This is the cylinder body of a pneumatic handling module, and also the face by which customers mount it. We need 1,500 a year.

Datum: the shaft axis and the rear end face; the front face lies at 157 mm. Positions are seen from the front.
- A Ø40 piston with soft seals and a magnet runs from 3 to 152 mm at 500 mm/s.
- The end parts centre with Ø45.95 pilots, 1.85 long, each sealed by a 1.5 mm O-ring squeezed to 1.15.
- Each end part is held by M6 screws at (±33, ±26) that reach up to 14 mm in, and clocked by a Ø4 dowel at (25.5, −18.5), 5 mm in.
- Air must pass from end to end at (−25.5, 18.5), through Ø4.
- Three sides take M6 hammer nuts, 7.8 x 19 x 5, slot 8. The top takes two reed switches in slots with a 5.4 mouth, 6.6 wide inside.
- Air at 8 bar; end blows of 3.7 kN.
- Keep within 95 mm square, and light.

Three nut slots and two switch slots run the whole length, so the section is an extrusion, in 6063-T6. It is light and lets the magnet work the switches.

An 85 mm square with 12 mm corner cuts holds everything. The T-slots have an 8.3 mouth, 20 width and 12.2 depth, which leaves 10.3 mm to the bore. The switch slots lie in the floor of a channel 29 wide and 13.5 deep, with about 4.5 mm of wall below them.

The ends are counterbored Ø46 x 3, which gives the pilot its 1.85 and the O-ring its 1.15. There the wall under the switch slots is only about 1.5 mm, and 8 bar puts 0.8 × 23 / 1.5 = 12 MPa in it.

The bore is honed for the seals, with a slim 0.5 x 1.5 lead-in at the front, where the piston enters. Four Ø5 holes run through and are tapped M6, 16 deep, at both ends. The air duct is a plain Ø4 hole.

The model, in build123d:

```python
"""Barrel."""

from collections import namedtuple
from math import radians, tan
from build123d import *

BORE = 40
Round = namedtuple("Round", "r")
Thread = namedtuple("Thread", "d pitch core")
M6 = Thread(6, 1, 5)
DRILL_POINT, MOUTH = 140, 0.3  # point angle, and the chamfer of a hole's mouth
DOWEL_D = 4
DOWEL_HOLE = 6
DRUM_D = 130
BARREL_L = 157
DUCT_D = 4
DUCT_AT = (-25.5, 18.5)
SIDE, CORNER, EDGE_R = 85, 12, 0.5
CHANNEL_W, CHANNEL_DEPTH, CHANNEL_R = 29, 13.5, 1
SWITCH_PITCH, SWITCH_MOUTH, SWITCH_W, SWITCH_LIP, SWITCH_DEPTH = 15.6, 5.4, 6.6, 1.2, 5  # slots for 8-series reed switches
T_MOUTH, T_W, T_LIP, T_DEPTH, T_BEVEL = 8.3, 20, 4.5, 12.2, 2.5
CORNER_SCREWS = [(i * 33, k * 26) for i in (-1, 1) for k in (-1, 1)]
BARREL_TAP = 16
BARREL_DOWEL = (25.5, -18.5)
PILOT_D, PILOT_SEAT, BORE_LEAD = 46, 3, (0.5, 1.5)
BARREL_IN = [(PILOT_D, 0, 0.3), (PILOT_D, PILOT_SEAT), (BORE, PILOT_SEAT, 0.2), (BORE, BARREL_L - PILOT_SEAT, BORE_LEAD[::-1]),
             (PILOT_D, BARREL_L - PILOT_SEAT), (PILOT_D, BARREL_L, 0.3)]


def contour(corners):
    """(radius, z) points of a turned contour with its chamfers, and (radius, z, r) at a round corner; it starts and ends on a face."""
    plain = [Vector(c[0] / 2, c[1]) for c in corners]
    points = []
    for k, corner in enumerate(corners):
        legs = corner[2] if len(corner) > 2 else ()
        if not legs or isinstance(legs, Round):
            points.append((plain[k], *legs))
            continue
        legs = legs if isinstance(legs, tuple) else (legs, legs)
        points += [(plain[k] + (near - plain[k]).normalized() * leg,) for near, leg in zip((plain[k - 1], plain[(k + 1) % len(plain)]), legs)]
    return [(round(p.X, 4), round(p.Y, 4), *r) for p, *r in points]


def inner(corners):
    """Points of a bore's contour, between its two end faces."""
    return contour([(4 * DRUM_D, corners[0][1]), *corners, (4 * DRUM_D, corners[-1][1])])[1:-1]


def spun(points):
    """The solid that a closed (radius, z) outline sweeps about Z."""
    with BuildPart() as solid:
        with BuildSketch(Plane.XZ) as section:
            with BuildLine():
                Polyline(*[p[:2] for p in points], close=True)
            make_face()
            for x, y, r in (p for p in points if len(p) > 2):
                fillet(section.vertices().sort_by_distance((x, y, 0))[0], r)
        revolve(axis=Axis.Z)
    return solid.part


def room(corners):
    """What a bore takes away."""
    return spun([(0, corners[0][1]), *inner(corners), (0, corners[-1][1])])


def point(d):
    """Length of a drill's point."""
    return d / 2 / tan(radians(DRILL_POINT / 2))


def drilled(d, depth, mouth=0.0, flat=False):
    """A blind hole from z = 0 downward."""
    rim = [(d / 2 + mouth, 1), (d / 2 + mouth, 0), (d / 2, -mouth)] if mouth else [(d / 2, 1)]
    return spun([(0, 1), *rim, (d / 2, -depth), (0, -depth - (0 if flat else point(d)))])


def core_depth(thread, depth):
    return depth + 3 * thread.pitch


def tapped(thread, depth, drill=None, mouth=MOUTH):
    """A blind tapped hole from z = 0 downward."""
    r, drill = thread.d / 2, drill or core_depth(thread, depth)
    rim = [(r + mouth, 1), (r + mouth, 0), (r, -mouth)] if mouth else [(r, 1)]
    return spun([(0, 1), *rim, (r, -depth), (thread.core / 2, -depth), (thread.core / 2, -drill), (0, -drill - point(thread.core))])


def face_at(z, way):
    """The end face at z that looks forward (1) or back (-1), as a place for holes at (x, y)."""
    return lambda *spots: [Location((x, y, z), (0 if way > 0 else 180, 0, 0)) for x, y in spots]


def octagon():
    a, b = SIDE / 2, SIDE / 2 - CORNER
    return [(a, -b), (a, b), (b, a), (-b, a), (-a, b), (-a, -b), (-b, -a), (b, -a)]


def barrel_section():
    """The extruded section, without its holes."""
    floor = SIDE / 2 - CHANNEL_DEPTH
    hang = (Align.CENTER, Align.MAX)
    with BuildSketch() as t_slot:
        with Locations((0, -T_LIP)):
            Rectangle(T_W, T_DEPTH - T_LIP, align=hang)
        chamfer(t_slot.vertices().group_by(Axis.Y)[0], T_BEVEL)
        fillet(t_slot.vertices(), 2 * EDGE_R)
        Rectangle(T_MOUTH, T_DEPTH, align=hang)
    with BuildSketch() as section:
        Polygon(*octagon(), align=None)
        with Locations((0, SIDE / 2)):
            Rectangle(CHANNEL_W, CHANNEL_DEPTH, align=hang, mode=Mode.SUBTRACT)
        fillet(section.vertices().filter_by_position(Axis.Y, floor, floor), CHANNEL_R)
        with Locations((-SWITCH_PITCH / 2, floor), (SWITCH_PITCH / 2, floor)):
            Rectangle(SWITCH_MOUTH, SWITCH_DEPTH, align=hang, mode=Mode.SUBTRACT)
            with Locations((0, -SWITCH_LIP)):
                RectangleRounded(SWITCH_W, SWITCH_DEPTH - SWITCH_LIP, EDGE_R, align=hang, mode=Mode.SUBTRACT)
        with Locations(*[Rot(0, 0, a) * Pos(0, SIDE / 2) for a in (90, 180, 270)]):
            add(t_slot.sketch, mode=Mode.SUBTRACT)
        mouths = [v for v in section.vertices() if max(abs(v.X), abs(v.Y)) > SIDE / 2 - 0.01 and min(abs(v.X), abs(v.Y)) < CHANNEL_W]
        fillet(mouths, EDGE_R)
    return section.sketch


rear, front = face_at(0, -1), face_at(BARREL_L, 1)
with BuildPart() as barrel:
    extrude(barrel_section(), amount=BARREL_L)
    add(room(BARREL_IN), mode=Mode.SUBTRACT)
    with Locations(*front(DUCT_AT)):
        Hole(DUCT_D / 2)
    with Locations(*front(*CORNER_SCREWS)):
        Hole(M6.core / 2)
    with Locations(*rear(*CORNER_SCREWS), *front(*CORNER_SCREWS)):
        add(tapped(M6, BARREL_TAP), mode=Mode.SUBTRACT)
    with Locations(*rear(BARREL_DOWEL), *front(BARREL_DOWEL)):
        add(drilled(DOWEL_D, DOWEL_HOLE, MOUTH), mode=Mode.SUBTRACT)

result = barrel.part
```
